- What it does: turns with a screen's swivel shaft and ends the swivel at 0° and 180°, so that the cable inside is never wound up.
- Shaft: 8.0 mm with two flats 6.5 apart, the flats facing front and rear.
- Above it lies a fixed hardened plate with an 8.2 mm bore. A peg, 2.5 mm across and 0.9 deep, hangs from that plate 7.3 mm ahead of the axis.
- Below it a disc spring presses with 410 N close to the bore; the washer's top rubs on the plate as friction brake.
- Worst torque against the peg: 1.47 N m.
- Greased, inside the housing. 100,000 a year.

A stamped washer can be both the brake's rubbing face and the stop. It is 1.52 mm 16MnCr5, case-hardened for the rubbing and for the corners of its keyed hole, then nickel-plated.

The hole follows the shaft with 0.06 mm of play across the round and across the flats, so little of the stop's accuracy is lost there.

The hub has a 5.8 mm radius and passes 0.25 mm inside the peg. On one side a broad lug goes out to 8.5 mm. Seen from the axis, the peg covers 2 × asin(1.25 / 7.3) = 19.7°. For 180° of travel the lug must cover the other 160.3°, so its radial edges stand 80.1° either side of its middle.

The edges touch the peg at 7.2 mm radius with 204 N. The 0.6 mm corner radii lie clear of that point, so contact is on the straight edge.

The part in OpenSCAD (millimetres):

```openscad
// Stop washer.

$fn = 96;

PLATE_T = 1.52;
SWIVEL_D = 8;
SWIVEL_FLAT = 3.25;
KEYED_PLAY = 0.06;
PEG_D = 2.5;
PEG_R = 7.3;
STOP_HUB = 5.8;
STOP_R = 8.5;
STOP_FILLET = 0.6;
EPS = 0.01;

function polar(radius, angle) = [radius * cos(angle), radius * sin(angle)];

// Keys a plate to a shaft with two flats.
module d_hole(d, flat, depth) {
    linear_extrude(depth)
        intersection() {
            circle(d = d + KEYED_PLAY);
            square([2 * d, 2 * flat + KEYED_PLAY], center = true);
        }
}

// Rounds the inner corners, then the outer ones.
module round_corners(r) {
    offset(r = r) offset(delta = -r)
        offset(r = -r) offset(delta = r)
            children();
}

// The lug meets the peg at 0 and 180 degrees.
module stop_plate() {
    half = 90 - asin(PEG_D / 2 / PEG_R);
    steps = 96;
    lug = concat(
        [[0, 0]],
        [for (i = [0:steps]) polar(STOP_R, half * (2 * i / steps - 1))]
    );
    linear_extrude(PLATE_T)
        round_corners(STOP_FILLET)
            union() {
                circle(r = STOP_HUB);
                polygon(lug);
            }
}

module washer() {
    difference() {
        stop_plate();
        translate([0, 0, -EPS])
            d_hole(SWIVEL_D, SWIVEL_FLAT, PLATE_T + 2 * EPS);
    }
}

washer();
```
